The robot's wheels hang on swinging arms. Each arm turns on the end of a 24.95 mm shaft of heat-treated steel, yield 750 MPa, that crosses the frame. Please design the piece that holds this shaft where it leaves the frame's side wall.

Measured outward from the wall's outside face:
- the wall is 2 mm mild steel, part of a welded frame, and may be cut to suit
- the arm's bush flange begins at 26.5 mm
- the wheel's mid-plane is at 160 mm

The shaft's axis is 22 mm above the wall's lower edge at the tightest place. Two of your pieces, on walls 200 mm apart over their outsides, share one shaft. It must slide in freely, stay put, and come out again for replacement, worked from below. A kerb strike puts 4.3 kN on the wheel, level and square to the shaft. Expect road spray. We need 400 a year.

The arm's place decides the shape. The boss reaches out to 26.3 mm, which leaves the bush flange 0.2 mm and stops the arm from sliding inward.

The kerb strike bends the shaft with 4.3 kN × 160 mm = 688 N m at the wall. Were the boss held square, the shaft would see only 575 N m, at the boss's end. But the other 113 N m would then go through the boss into the wall, and 2 mm sheet bends long before that. So the shaft has to bear nearly all of the 688 N m: 451 MPa, against its yield of 750 MPa. After such a strike, check the wall round the weld for a lasting bend.

It is turned from S355 bar, which welds well to the mild steel wall. A 30 mm spigot, 2 mm long, fills the wall's thickness and centres the boss for welding. The outside is 34 mm: that leaves 4.5 mm of metal round the 25 mm bore, and 5 mm between boss and wall edge for the weld.

Welding pulls the two bosses out of line, so the bores are reamed to 25 mm together afterwards. The model shows the bore as turned, 24.5 mm: turned to 25 mm at once, it would leave the reamer no metal to straighten. Both ends of the bore have a 0.75 mm chamfer, of which the reamer leaves a 0.5 mm lead-in for the shaft. One M5 set screw, 16 mm out from the wall and so clear of the weld, locks the shaft. The boss is welded on with that hole facing down. The shaft goes in greased, or road spray would rust it fast in the bare bore.

The model, in FreeCAD:

```python
"""Pivot boss. Welded to the frame's side wall, whose outside is z = 0. It carries the pivot shaft right up to the arm."""

import FreeCAD as App
import Part
from FreeCAD import Vector

ARM_X = 150
ARM_W = 44
PIVOT_D = 25
TURNED_D = 24.5  # the bore before it is reamed to PIVOT_D, together with the other boss's, after welding
BUSH_FLANGE_T = 1.5
BOSS_D = 34
BOSS_SPIGOT_D = 30
BOSS_SCREW_AT = 16
SHEET_T = 2
TUB_HALF = 100
LEAD_IN = 0.5
TURNED_LEAD_IN = LEAD_IN + (PIVOT_D - TURNED_D) / 2  # the reamer leaves LEAD_IN of it
X = Vector(1, 0, 0)


def turn(profile):
    """Revolves a half section (radius, z) about z."""
    points = [Vector(r, 0, z) for r, z in profile]
    face = Part.Face(Part.makePolygon(points + points[:1]))
    return face.revolve(Vector(0, 0, 0), Vector(0, 0, 1), 360)


BOSS_L = ARM_X - ARM_W / 2 - BUSH_FLANGE_T - TUB_HALF - 0.2

boss = turn([
    (TURNED_D / 2, -SHEET_T + TURNED_LEAD_IN),
    (TURNED_D / 2 + TURNED_LEAD_IN, -SHEET_T),
    (BOSS_SPIGOT_D / 2 - 0.3, -SHEET_T),
    (BOSS_SPIGOT_D / 2, -SHEET_T + 0.3),
    (BOSS_SPIGOT_D / 2, 0),
    (BOSS_D / 2, 0),
    (BOSS_D / 2, BOSS_L - 0.5),
    (BOSS_D / 2 - 0.5, BOSS_L),
    (TURNED_D / 2 + TURNED_LEAD_IN, BOSS_L),
    (TURNED_D / 2, BOSS_L - TURNED_LEAD_IN),
])
boss = boss.cut(Part.makeCylinder(5 / 2, BOSS_D, Vector(0, 0, BOSS_SCREW_AT), X))

result = boss
Part.show(result)
```
